- Keeps radiated heat from the front of a furnace door that people can touch.
- The hot inner casing is 200 wide and 312 high, and may reach 380 °C. The heated chamber behind it is the middle 200 of that height.
- The door's outer skin, 1 mm stainless, lies parallel, 33 from the casing. Its flat inside is 358 wide and 366 high.
- Terminals and their screws stand 21 off the casing, at mid-height.
- Air enters below and leaves above by natural draught, and must keep flowing.
- It carries only its own weight, but swings with the door.
- 40 a year.

Between two surfaces of equal emissivity, one loose sheet halves the radiated heat. The job therefore needs a bright surface and air on both sides, not thickness. Stainless 304 of 0.5 mm stays bright without a coating and can be spot welded to the stainless skin.

The sheet is a hat section: a web held 8 mm off the skin, with a 12 mm foot along each side for the welds. Top and bottom are open, so air rises behind the web as well as in front of it. Overall depth is 8.5 mm, which leaves 33 − 21 − 8.5 = 3.5 mm to the terminals' screws.

At 210 mm the web is wider than the casing. Its 260 mm height covers the heated chamber with 30 mm over at each end. Four bends in a laser-cut blank make it.

CAD program (CadQuery, mm):

```python
"""Heat shield."""

import cadquery as cq

SHIELD_W, SHIELD_H, SHIELD_T, SHIELD_GAP, SHIELD_FOOT = 210, 260, 0.5, 8, 12


def hat_section(width, depth, foot, t, length):
    """Sheet along z, whose two feet lie on y = 0, folded square at an inside radius of one thickness."""
    side = width / 2
    half = (
        cq.Workplane("XY")
        .moveTo(0, -depth)
        .lineTo(side - t, -depth)
        .tangentArcPoint((t, t))
        .lineTo(side, -2 * t)
        .tangentArcPoint((2 * t, 2 * t))
        .lineTo(side + foot, 0)
        .lineTo(side + foot, -t)
        .lineTo(side + 2 * t, -t)
        .tangentArcPoint((-t, -t))
        .lineTo(side + t, -depth + t)
        .tangentArcPoint((-2 * t, -2 * t))
        .lineTo(0, -depth - t)
        .close()
        .extrude(length / 2, both=True)
    )
    return half.mirror("YZ", union=True)


def make_heat_shield(width=SHIELD_W, height=SHIELD_H):
    """A hat section whose feet, y = 0, are spot welded inside the door's shell; air rises on both sides of it."""
    return hat_section(width, SHIELD_GAP, SHIELD_FOOT, SHIELD_T, height)


result = make_heat_shield()
```
